Inside a toy, a turning cam has to swing two wing levers at the other end of the body. This rod joins them. Datum: cam shaft axis, y to the tail, z up; all on the middle plane.

- Cam: 6.6 mm disc, 3 mm wide, 1.25 mm off centre, 75 rpm.
- Guides 2.4 mm wide at y = 16 and 33.2. Rests below: z = 1.7 at y = 11.9, and z = −1.9 at y = 33.2. Stops above: z = 4.4 at y = 9.2, and z = 1.1 at y = 31.6.
- Obstacles: a gear hub 3 mm across at y = 9.15, z = 0; a motor with its top at z = −2.2, from y = 14.5 to 29.5.
- The levers have slots 2.4 mm wide, one above the other, 0.4 to 4.4 mm above the point y = 39.2, z = 4.6 along an axis leaning 25° forward. The levers' hinges lie 5 mm to either side of this axis. With the cam rearmost the levers stand at 6°, which puts the slots 0.5 mm behind it. A slot 3 mm wide in the housing's top leads up to them.
- Held wings load the rod with 7.6 N at mid-stroke.
- Dropped in from above; 100,000 a year.

The cam moves up and down as well as fore and aft, so the rod straddles it with an open fork, which also drops on from above. The jaws are 6.8 mm apart and pass on only the 2.5 mm stroke.

The rod is 2.2 mm thick, and 4 mm at the bridge over the cam. It passes over the gear hub at z = 1.8, then slopes down behind it and clears the motor by 0.4 mm. At the rear a 2.18 mm pin leans 25° like the levers' axis and works both slots. A horn braces it, so only its last 4.5 mm stand free.

With 7.6 N on the front jaw, the jaw and the bridge are the worst places. The cam can push 6.1 mm below the jaw's root, so the jaw takes 7.6 × 6.1 / (2.2 × 2² / 6) = 32 MPa, about half of what acetal bears. But the bridge is only 1.6 mm high, and its middle lies 6.9 mm above the push. If it were no wider than the rod, it would take 7.6 × 6.9 / (2.2 × 1.6² / 6) = 56 MPa, and 2 MPa of pull would make it 58, about nine tenths. That is too near. So the bridge is 4 mm wide: 7.6 × 6.9 / (4 × 1.6² / 6) = 31 MPa, and 1 MPa of pull makes it 32 as well. Acetal also slides well in the guides. The outline is flat, and the bridge stands out equally to both sides, so an open-and-shut mould parted at half thickness makes it.

CAD program (build123d, mm):

```python
"""Push rod. A fork over the eccentric, and a pin that works both wing seats."""

import math
from build123d import *

ON_BASE = (Align.CENTER, Align.CENTER, Align.MIN)
PLAY = 0.2  # in moulded pivots, on diameter and endwise
HINGE_LEAN, HINGE_FROM_SHAFT, HINGE_X = 25, 37.5, 5
WING_SWEEP = 6
HINGE_BOSS_T = -12.4
FORK = {-1: (0.4, 1.3), 1: (2, 2.4)}  # right and left fork: height over the hinge boss, thickness
MODULE = 0.4
MESH_IN = 0.05  # the axles lie so much closer than the pitch circles ask: the tooth force takes up their play
PINION_TEETH = 10
OUTPUT_TEETH = 36
IDLER_Y = MODULE * (PINION_TEETH + OUTPUT_TEETH) / 2 - MESH_IN
CAM_D = 6.6
CAM_THROW = 1.25
ROD_T, ROD_PIN_D, ROD_FRONT_Z, ROD_REAR_Z, ROD_REST_Y = 2.2, 2.2, (1.8, 4.2), (-1.8, 0.9), (11.9, 33.2)
HINGE_WAY = Vector(0, -math.sin(math.radians(HINGE_LEAN)), math.cos(math.radians(HINGE_LEAN)))
HINGES = Rot(HINGE_LEAN, 0, 0) * Pos(0, HINGE_FROM_SHAFT, 0)  # z runs along the wing hinges, midway between them
ROD_PIN = HINGE_X * math.tan(math.radians(WING_SWEEP))  # behind the hinges, with the wings forward


def peg(d, foot, tip, lead_in=0.4):
    """A straight peg with a lead-in at its tip."""
    way = Vector(tip) - Vector(foot)
    with BuildPart() as part:
        Cylinder(d / 2, way.length, align=ON_BASE)
        chamfer(part.edges().sort_by(Axis.Z)[-1], lead_in)
    return part.part.moved(Plane(foot, z_dir=way).location)


jaw, prong, bridge = CAM_D / 2 + PLAY / 2, 2, 1.6
bridge_w = 4  # wider than the rod, as the push on the front jaw bends it
arch = CAM_D / 2 + CAM_THROW + 0.3
front, rear = CAM_THROW - jaw, CAM_THROW + jaw
pin_top = (HINGES * Pos(0, ROD_PIN, HINGE_BOSS_T + FORK[1][0] + 1.2)).position
pin_foot = pin_top - HINGE_WAY * ((pin_top.Z - sum(ROD_REAR_Z) / 2) / HINGE_WAY.Z)
end, dip = pin_foot.Y + 1.9, (ROD_REST_Y[0] + 2 * CAM_THROW + 1.2, IDLER_Y + 15)
horn = [tuple((HINGES * Pos(0, ROD_PIN + way * 1.7, HINGE_BOSS_T - 1.3)).position)[1:] for way in (1, -1)]  # braces the pin up to the forks
with BuildPart() as rod:
    with BuildSketch(Plane.YZ) as outline:
        Polygon(
            (front - prong, -2), (front, -2), (front, arch), (rear, arch), (rear, -2), (rear + prong, -2), (rear + prong, ROD_FRONT_Z[0]),
            (dip[0], ROD_FRONT_Z[0]), (dip[1], ROD_REAR_Z[0]), (end, ROD_REAR_Z[0]), (end, ROD_REAR_Z[1]), *horn, (horn[1][0] - 0.6, ROD_REAR_Z[1]), (dip[1], ROD_REAR_Z[1]),
            (dip[0], ROD_FRONT_Z[1]), (rear + prong, ROD_FRONT_Z[1]), (rear + prong, arch + bridge), (front - prong, arch + bridge), align=None,
        )
        fillet(outline.vertices(), 0.5)
    extrude(amount=ROD_T / 2, both=True)
    with BuildSketch(Plane.YZ):  # the bridge over the cam
        with Locations((CAM_THROW, arch + bridge / 2)):
            Rectangle(rear - front + 2 * prong, bridge)
    extrude(amount=bridge_w / 2, both=True)
    add(peg(ROD_PIN_D - 0.02, pin_foot, pin_top, 0.25))

result = rod.part
```
